This is the chassis floor of a small classroom robot that pupils bolt together and take apart again. Everything else stands on it.

Datum: centre of the plate, x to the right, y to the rear.

- M3 screws pass through at (±25, ±25), (±15, ±25), (±15, 45), (±15, -55) and (0, ±55).
- Other kit pieces must bolt on anywhere, on a 10 mm grid that includes all these places but the last two.
- The tyres' inner faces turn at x = ±42.5.
- A hand on the robot bends the plate about the y axis with 1.1 N m, or about the x axis with 1.3 N m.
- Pupils lay bare circuit boards on it, so it must not conduct.
- It is handled by children; no sharp corners.
- 30,000 a year, at a low price and with little tooling.

An insulating plate that is stiff when thin points to glass-epoxy laminate, FR4. It is drilled and routed from sheet, so it needs no mould. The screw places set the hole field: eight columns and twelve rows at 10 mm, plus a further row on each centre line; the one at x = 0 takes the last two screws. That makes 9 x 13 = 117 holes of 3.2 mm, which clear M3. Where the extra rows pass their neighbours 5 mm away, 1.8 mm of material remains.

A 4 mm margin round the outer holes gives 78 x 118 mm, and each long edge stays 3.5 mm from its tyre. The corners have a 3 mm radius for small hands.

At 1.6 mm thick, the net section through a column of holes is (118 - 13 × 3.2) × 1.6²/6 = 32.6 mm³, so the 1.1 N m gives 34 MPa. Through a row it is 21 mm³, so the 1.3 N m gives 62 MPa. Even twice that is well below what the laminate bears.

The model, in FreeCAD:

```python
"""Base plate."""

import FreeCAD as App
import Part
from FreeCAD import Vector

GRID = 10
HOLE = 3.2  # clearance for M3
BOARD_T = 1.6
BOARD_MARGIN = 4  # from the outer holes to the edge
BOARD_R = 3
PLATE_COLUMNS, PLATE_ROWS = 8, 12


def row(count, pitch):
    """Evenly spaced places about zero."""
    return [(k - (count - 1) / 2) * pitch for k in range(count)]


def plate_holes():
    """The grid, and a further row on each centre line."""
    return [(x, y) for x in [0, *row(PLATE_COLUMNS, GRID)] for y in [0, *row(PLATE_ROWS, GRID)]]


def around(holes):
    """The outline (x0, y0, x1, y1, corner radius) of a board with these holes."""
    xs, ys = zip(*holes)
    return min(xs) - BOARD_MARGIN, min(ys) - BOARD_MARGIN, max(xs) + BOARD_MARGIN, max(ys) + BOARD_MARGIN, BOARD_R


def laminate(outline, *drilled):
    """A bare glass-epoxy board; drilled: (diameter, places)."""
    x0, y0, x1, y1, corner = outline
    board = Part.makeBox(x1 - x0, y1 - y0, BOARD_T, Vector(x0, y0, 0))
    board = board.makeFillet(corner, [e for e in board.Edges if e.BoundBox.ZLength > BOARD_T / 2])
    for d, places in drilled:
        board = board.cut([Part.makeCylinder(d / 2, BOARD_T + 2, Vector(x, y, -1)) for x, y in places])
    return board


result = laminate(around(plate_holes()), (HOLE, plate_holes()))
Part.show(result)
```
